Design the cover that closes a mini servo's gear train and hangs it on a frame. X is from the cable end, Y from mid-width, Z from the base.

It sits at Z 20 on a 28 x 13.2 mm case; four 1.4 mm screws come from below, 1.6 mm inside the outer faces, tips at Z 24.2. Between the screws the case's lip, 0.5 mm thick and 0.55 mm inside those faces, stands up to Z 20.4. The frame bears at Z 20, with 4.2 mm grommet holes 34 mm apart about X 14. A 6.8 x 10.8 mm label, 0.1 mm thick, goes on top at X 22.3.

At X 6.8, a polyamide journal of 5.8 mm passes out above a 10.65 mm wheel that ends at Z 27.5. The wheel's lug (40° wide, radius 4.0 to 5.3, top Z 28.95, facing the cable end) must stop at 95° each way under 57 N.

Support two pins: 1.5 mm at X 13.8, top Z 29.9, above a gear ending at Z 27.75; and 1 mm at X 19.2, Y -2.83, top Z 25.1. Retain the latter's gear, hub top Z 20.6. A 10.65 mm wheel at X 13.8 fills Z 21 to 22.9.

Damp air; 200,000 yearly.

The cover is bearing, end stop and mounting in one, so injection moulded ABS fits: one core forms bore, pin seats and stops together and keeps them in line.

The journal runs in a sleeve from Z 27.6 to 30.2, bored 5.96 mm. The 0.16 mm of play lets polyamide swell in damp air. Two ribs from sleeve to walls are the stops; they meet the lug over about 1.6 mm², so 57 N gives 36 MPa.

The roof follows the gears: a block up to Z 30 over the output, a round boss over the tall pin, then a low roof from Z 27.6 falling to 25.7. On the low roof a pad 11.8 mm wide stays level at Z 27.6 as far as X 26.2 and carries the label in a 0.1 mm recess. A pip on the boss closes the seat above the tall pin. The short pin's seat starts at Z 23.35, clear of the wheel below, and a rib 0.05 mm above the first gear's hub holds that gear down.

The mounting tabs are 1.7 mm thick, 40 mm over their tips, with blends at their roots. The screws form their own thread in 1.1 mm pilot holes.

The part in FreeCAD (millimetres):

```python
"""Top cover."""

import math
import FreeCAD as App
import Part
from FreeCAD import Vector

CASE_L, CASE_W, CASE_H = 28, 13.2, 30.2
UPPER_SEAM = 20
CORNER_R = 0.7
DRAFT = 0.6
WALL = 1.05
STEP_W = 0.5
STEP_H = 0.5
LEAD_IN, INSIDE_R = 0.2, 0.25
SCREW_INSET = 1.6
SCREW_PILOT_D = 1.1
SCREW_PILOT_END = 24.8
POST_R, TOP_POST_R = 1.9, 1.6
TAB_SPAN, TAB_T, TAB_R, TAB_EDGE_R = 40, 1.7, 0.5, 0.3
TAB_HOLE_D, TAB_HOLE_PITCH, TAB_SLOT_W = 4.2, 34, 2
BLOCK_L, BLOCK_TOP, BLEND_R = 14, 30, 0.3
BLOCK_ROOF = 0.9
ROOF_TOP, ROOF_KNEE_X, ROOF_END, ROOF_EDGE_R = 27.6, 18.7, 25.7, 0.4
PAD_W, PAD_END_X, PAD_FOOT_X, PAD_R = 11.8, 26.2, 27.1, 0.25
RING_D = 8.4
BOSS_D, BOSS_EDGE_R, BOSS_TOP = 8.2, 1.0, 30.1
PIP_D, PIP_TOP = 2.8, 30.7
LABEL_X, LABEL_L, LABEL_W, LABEL_T, LABEL_R = 22.3, 6.8, 10.8, 0.1, 0.3
LABEL_MARGIN = 0.1
OUTPUT_X, CENTRE_X = 6.8, 13.8
MOTOR_X = 20.9
TRAVEL = 165  # between the ends of the pulse range
OVERTRAVEL = 12.5  # from each end on to its hard stop: more than the timing of the servo's electronics strays, and 10 short of the end of its potentiometer's track
END_PLAY = 0.05
SWELL_PLAY = 0.05  # more over each tall stack of gears, since polyamide grows in damp air
FIRST_PIN_D, FIRST_PIN_L = 1, 8
CENTRE_PIN_D, CENTRE_PIN_L, CENTRE_PIN_FOOT = 1.5, 14, 15.9
SLIP = 0.02
STACK_PLAY = 0.2  # over the pins, so that neither holds the seam open
DECK_UNDER = 17.1
STAGES = [  # module, pinion, wheel, z, face
    (0.2, 10, 23, 19.7, 0.8),
    (0.2, 10, 51, 18.6, 0.8),
    (0.35, 11, 29, 19.7, 1),
    (0.5, 8, 20, 21, 1.9),
    (0.5, 8, 20, 23.2, 4.3),
]
PINION_OVERHANG, HUB_H = 0.15, 0.1  # a pinion stands this far past its wheel, and ends in a plain thrust hub
SPLINE_D = 5.8
JOURNAL_PLAY, SLEEVE_D = 0.16, 7.8  # the play leaves the journal room to swell
LUG_ANGLE = 40
STOP_ANGLE = 14
RIB_T = 1.2
SCREWS = [(x, y * (CASE_W / 2 - SCREW_INSET)) for x in (SCREW_INSET, CASE_L - SCREW_INSET) for y in (-1, 1)]
STOP_AT = TRAVEL / 2 + OVERTRAVEL
CEILING = BLOCK_TOP - BLOCK_ROOF
LOW_CEILING = ROOF_TOP - WALL
ROOT = 0.3  # posts and ribs run this far into the roof they hang from


def centres(stage):
    module, pinion, wheel = stage[:3]
    return module * (pinion + wheel) / 2


def polar(radius, degrees):
    return radius * math.cos(math.radians(degrees)), radius * math.sin(math.radians(degrees))


def wheel_top(k):
    return STAGES[k][3] + STAGES[k][4]


def gear_top(k):
    """Height of the hub on top of the pinion that drives stage k."""
    return wheel_top(k) + PINION_OVERHANG + HUB_H


_span = MOTOR_X - CENTRE_X
_along = (centres(STAGES[1]) ** 2 - centres(STAGES[0]) ** 2 + _span**2) / (2 * _span)
FIRST_AT = (CENTRE_X + _along, -math.sqrt(centres(STAGES[1]) ** 2 - _along**2))
OUTPUT_AT = (OUTPUT_X, 0)
CENTRE_AT = (CENTRE_X, 0)


def rounded(corners):
    """A closed wire round the corners, each given as (point, radius)."""
    ends, arcs = [], []
    for i, (p, r) in enumerate(corners):
        if not r:
            ends.append((p, p))
            arcs.append(None)
            continue
        back = (corners[i - 1][0] - p).normalize()
        ahead = (corners[(i + 1) % len(corners)][0] - p).normalize()
        half = back.getAngle(ahead) / 2
        start = p + back * (r / math.tan(half))
        end = p + ahead * (r / math.tan(half))
        middle = p + (back + ahead).normalize() * (r / math.sin(half) - r)
        ends.append((start, end))
        arcs.append(Part.Arc(start, middle, end).toShape())
    edges = []
    for i, arc in enumerate(arcs):
        edges.append(Part.LineSegment(ends[i - 1][1], ends[i][0]).toShape())
        if arc:
            edges.append(arc)
    return Part.Wire(edges)


def rectangle(z, x0, y0, x1, y1, radius=0):
    return rounded([(Vector(x, y, z), radius) for x, y in ((x0, y0), (x1, y0), (x1, y1), (x0, y1))])


def lean(height):
    return abs(height) * math.tan(math.radians(DRAFT))


def drafted(x0, y0, x1, y1, start, to, radius=0):
    """A level rectangle extruded to the height `to`, its sides leaning in by the draft."""
    d = lean(to - start)
    far = rectangle(to, x0 + d, y0 + d, x1 - d, y1 - d, radius - d if radius else 0)
    return Part.makeLoft([rectangle(start, x0, y0, x1, y1, radius), far], True, True)


def room_outline(z, wall, post, radius=0):
    """The inside of the case at height z, between the walls and the four screw posts."""
    inset = SCREW_INSET + post
    corner = [(inset, wall, radius), (inset, inset, post), (wall, inset, radius)]
    corners = []
    for sx, sy, order in ((-1, 1, 1), (-1, -1, -1), (1, -1, 1), (1, 1, -1)):
        for dx, dy, r in corner[::order]:
            corners.append((Vector(CASE_L / 2 + sx * (CASE_L / 2 - dx), sy * (CASE_W / 2 - dy), z), r))
    return rounded(corners)


def hollow(mouth, floor, post=POST_R):
    """The inside of the case from its mouth to its floor, between the walls and the four screw posts."""
    d = lean(floor - mouth)
    body = Part.makeLoft([
        room_outline(mouth, WALL, post, 1.5 * INSIDE_R),
        room_outline(floor, WALL + d, post + d, 1.5 * INSIDE_R - d),
    ], True, True)
    return body.makeFillet(INSIDE_R, [e for e in body.Edges if abs(e.CenterOfMass.z - floor) < 0.001])


def seam_step(z):
    """The step of a seam, between the screw posts: the rebate."""
    return Part.Face(room_outline(z, STEP_W, POST_R + 0.1)).extrude(Vector(0, 0, STEP_H))


def seat(at, z, diameter, depth, lead_in=LEAD_IN):
    """A blind hole from z up, with its lead-in: the tool to cut it with."""
    x, y = at
    cone = Part.makeCone(diameter / 2 + lead_in, diameter / 2, lead_in, Vector(x, y, z))
    return cone.fuse(Part.makeCylinder(diameter / 2, depth - lead_in, Vector(x, y, z + lead_in)))


def under_low_roof(drop=0.0):
    """All below the low roof, which is level, then falls to the far end."""
    y = -CASE_W
    profile = rounded([
        (Vector(-1, y, UPPER_SEAM), 0),
        (Vector(CASE_L, y, UPPER_SEAM), 0),
        (Vector(CASE_L, y, ROOF_END - drop), 0),
        (Vector(ROOF_KNEE_X, y, ROOF_TOP - drop), 10),
        (Vector(-1, y, ROOF_TOP - drop), 0),
    ])
    return Part.Face(profile).extrude(Vector(0, 2 * CASE_W, 0))


def gear_housing(length):
    return drafted(0, -CASE_W / 2, length, CASE_W / 2, UPPER_SEAM, BLOCK_TOP)


def foot_blend(body, z, half_width):
    """The blend between a body's sides and a level face at height z, out to half_width from the middle."""
    x = CASE_L / 2 - TAB_SPAN / 2
    blend = body.common(Part.makeBox(TAB_SPAN, 2 * CASE_W, CASE_H, Vector(x, -CASE_W, z)))
    blend = blend.fuse(Part.makeBox(TAB_SPAN, 2 * CASE_W, BLEND_R, Vector(x, -CASE_W, z - BLEND_R))).removeSplitter()
    foot = [
        e for e in blend.Edges
        if abs(e.CenterOfMass.z - z) < 0.001
        and abs(e.CenterOfMass.y) < CASE_W - 1
        and abs(e.CenterOfMass.x - CASE_L / 2) < TAB_SPAN / 2 - 1
    ]
    blend = blend.makeFillet(BLEND_R, foot)
    return blend.common(Part.makeBox(TAB_SPAN, 2 * half_width, 4 * BLEND_R, Vector(x, -half_width, z)))


def top_cover_skin():
    low = gear_housing(CASE_L)
    low = low.makeFillet(CORNER_R, [e for e in low.Edges if abs(e.CenterOfMass.z - (UPPER_SEAM + BLOCK_TOP) / 2) < 0.01])
    low = low.common(under_low_roof())
    low = low.makeFillet(ROOF_EDGE_R, [
        e for e in low.Edges
        if e.CenterOfMass.z > ROOF_END - 0.1
        and not (abs(e.CenterOfMass.y) < 1 and 1 < e.CenterOfMass.x < CASE_L - 1)
    ])

    block = gear_housing(BLOCK_L)
    block = block.makeFillet(CORNER_R, [e for e in block.Edges if e.CenterOfMass.z > UPPER_SEAM + 1])

    boss = Part.makeCone(BOSS_D / 2, BOSS_D / 2 - 0.1, BOSS_TOP - LOW_CEILING, Vector(*CENTRE_AT, LOW_CEILING))
    boss = boss.makeFillet(BOSS_EDGE_R, [e for e in boss.Edges if e.CenterOfMass.z > BOSS_TOP - 0.01])
    boss = boss.fuse(Part.makeCylinder(PIP_D / 2, PIP_TOP - BOSS_TOP, Vector(*CENTRE_AT, BOSS_TOP))).removeSplitter()
    boss = boss.makeFillet(0.4, [e for e in boss.Edges if e.CenterOfMass.z > PIP_TOP - 0.01])

    pad = Part.Face(Part.makePolygon([
        Vector(ROOF_KNEE_X - 2, -PAD_W / 2, ROOF_END - 0.3),
        Vector(PAD_FOOT_X + 0.2, -PAD_W / 2, ROOF_END - 0.3),
        Vector(PAD_END_X, -PAD_W / 2, ROOF_TOP),
        Vector(ROOF_KNEE_X - 2, -PAD_W / 2, ROOF_TOP),
        Vector(ROOF_KNEE_X - 2, -PAD_W / 2, ROOF_END - 0.3),
    ])).extrude(Vector(0, PAD_W, 0))
    pad = pad.makeFillet(PAD_R, [e for e in pad.Edges if e.CenterOfMass.z > ROOF_END and e.CenterOfMass.x > ROOF_KNEE_X])

    tabs = drafted(
        CASE_L / 2 - TAB_SPAN / 2, -CASE_W / 2, CASE_L / 2 + TAB_SPAN / 2, CASE_W / 2,
        UPPER_SEAM, UPPER_SEAM + TAB_T, TAB_R,
    )
    tabs = tabs.makeFillet(TAB_EDGE_R, [e for e in tabs.Edges if e.CenterOfMass.z > UPPER_SEAM + TAB_T - 0.01])

    step_blend = foot_blend(block.fuse(boss).removeSplitter(), ROOF_TOP, PAD_W / 2)
    step_blend = step_blend.common(Part.makeBox(CASE_L, 2 * CASE_W, CASE_H, Vector(OUTPUT_X, -CASE_W, UPPER_SEAM)))
    tab_blend = foot_blend(low, UPPER_SEAM + TAB_T, CASE_W / 2 - TAB_EDGE_R - 0.05)
    ring = Part.makeCone(RING_D / 2, RING_D / 2 - 0.1, CASE_H - BLOCK_TOP, Vector(*OUTPUT_AT, BLOCK_TOP))

    skin = tabs.multiFuse([low, block, boss, pad]).removeSplitter()
    skin = skin.multiFuse([step_blend, tab_blend]).removeSplitter()
    skin = skin.fuse(ring).removeSplitter()

    # Mounting holes, open to the tips of the tabs
    tip = CASE_L / 2 + TAB_SPAN / 2
    hole = Part.makeCylinder(TAB_HOLE_D / 2, 2 * TAB_T, Vector(CASE_L / 2 + TAB_HOLE_PITCH / 2, 0, UPPER_SEAM))
    slot = Part.makeBox(TAB_HOLE_D, TAB_SLOT_W, 2 * TAB_T, Vector(tip - TAB_HOLE_D / 2, -TAB_SLOT_W / 2, UPPER_SEAM))
    hole = hole.fuse(slot).removeSplitter()
    hole = hole.makeFillet(TAB_EDGE_R, [
        e for e in hole.Edges
        if abs(e.CenterOfMass.z - UPPER_SEAM - TAB_T) < 0.01
        and e.CenterOfMass.x < tip
        and abs(e.CenterOfMass.y) > 0.1
    ])
    skin = skin.cut(hole).cut(hole.mirror(Vector(CASE_L / 2, 0, 0), Vector(1, 0, 0)))

    # Label recess
    half_l, half_w = LABEL_L / 2 + LABEL_MARGIN, LABEL_W / 2 + LABEL_MARGIN
    label = rectangle(ROOF_TOP - LABEL_T, LABEL_X - half_l, -half_w, LABEL_X + half_l, half_w, LABEL_R)
    return skin.cut(Part.Face(label).extrude(Vector(0, 0, 2 * LABEL_T)))


def top_cover_room():
    """What the core forms under the top cover, before ribs and seats go in."""
    under_roof = under_low_roof(WALL).multiFuse([
        Part.makeBox(BLOCK_L - WALL, CASE_W, BLOCK_TOP - UPPER_SEAM, Vector(0, -CASE_W / 2, UPPER_SEAM)),
        Part.makeCylinder(BOSS_D / 2 - WALL - 0.1, BLOCK_TOP - UPPER_SEAM, Vector(*CENTRE_AT, UPPER_SEAM)),
        Part.makeBox(
            PAD_END_X - WALL, PAD_W - 2 * WALL, LOW_CEILING - LABEL_T - UPPER_SEAM,
            Vector(0, WALL - PAD_W / 2, UPPER_SEAM),
        ),
    ]).removeSplitter()
    room = hollow(UPPER_SEAM, CEILING, post=TOP_POST_R).common(under_roof)
    return room.fuse(seam_step(UPPER_SEAM)).removeSplitter()


sleeve_foot = wheel_top(4) + END_PLAY + SWELL_PLAY
stop_foot = sleeve_foot + 2 * END_PLAY
stop = 180 - STOP_AT - LUG_ANGLE / 2
centre_seat, first_seat = gear_top(4) + END_PLAY + SWELL_PLAY, gear_top(3) + STACK_PLAY
cover = top_cover_skin().cut(top_cover_room())

# The output's journal runs in a full sleeve that reaches down to its wheel. Two ribs from it to the walls are the stops
added = [Part.makeCylinder(SLEEVE_D / 2, CEILING + ROOT - sleeve_foot, Vector(*OUTPUT_AT, sleeve_foot))]
inner, reach = SLEEVE_D / 2 - 0.3, (CASE_W - WALL) / 2
for side in (1, -1):
    points = []
    for radius, angle in (
        (inner, stop - STOP_ANGLE),
        (reach / math.sin(math.radians(stop - STOP_ANGLE)), stop - STOP_ANGLE),
        (reach / math.sin(math.radians(stop)), stop),
        (inner, stop),
    ):
        x, y = polar(radius, angle)
        points.append(Vector(OUTPUT_X + x, side * y, stop_foot))
    stop_rib = Part.Face(Part.makePolygon(points + points[:1]))
    added.append(stop_rib.extrude(Vector(0, 0, CEILING + ROOT - stop_foot)))

# Upper seats of the gear pins, and a rib that holds the first gear down by its hub
added.append(Part.makeCylinder(CENTRE_PIN_D / 2 + WALL, CEILING + ROOT - centre_seat, Vector(*CENTRE_AT, centre_seat)))
added.append(Part.makeCylinder(FIRST_PIN_D / 2 + WALL, LOW_CEILING + ROOT - first_seat, Vector(*FIRST_AT, first_seat)))
rib_foot, rib_tip = wheel_top(0) + HUB_H + END_PLAY, FIRST_AT[1] - FIRST_PIN_D / 2 - 0.05
added.append(drafted(
    FIRST_AT[0] - RIB_T / 2, 0.7 - CASE_W / 2, FIRST_AT[0] + RIB_T / 2, rib_tip,
    LOW_CEILING, rib_foot,
))
cover = cover.multiFuse(added).removeSplitter()

cover = cover.cut(seat(OUTPUT_AT, sleeve_foot, SPLINE_D + JOURNAL_PLAY, CASE_H))
for at, d, length, foot, z in (
    (CENTRE_AT, CENTRE_PIN_D, CENTRE_PIN_L, CENTRE_PIN_FOOT, centre_seat),
    (FIRST_AT, FIRST_PIN_D, FIRST_PIN_L, DECK_UNDER, first_seat),
):
    cover = cover.cut(seat(at, z, d + SLIP, foot + length + STACK_PLAY - z, 1.5 * LEAD_IN))

for x, y in SCREWS:
    # Pilot holes of the case screws
    cover = cover.cut(seat((x, y), UPPER_SEAM, SCREW_PILOT_D, SCREW_PILOT_END - UPPER_SEAM))
    # The two tall posts are cored on up to the roof
    if x < BLOCK_L:
        cover = cover.cut(Part.makeCone(
            SCREW_PILOT_D / 2, SCREW_PILOT_D / 2 - 0.05, CEILING - 0.2 - SCREW_PILOT_END,
            Vector(x, y, SCREW_PILOT_END),
        ))

result = cover.removeSplitter()
Part.show(result)
```
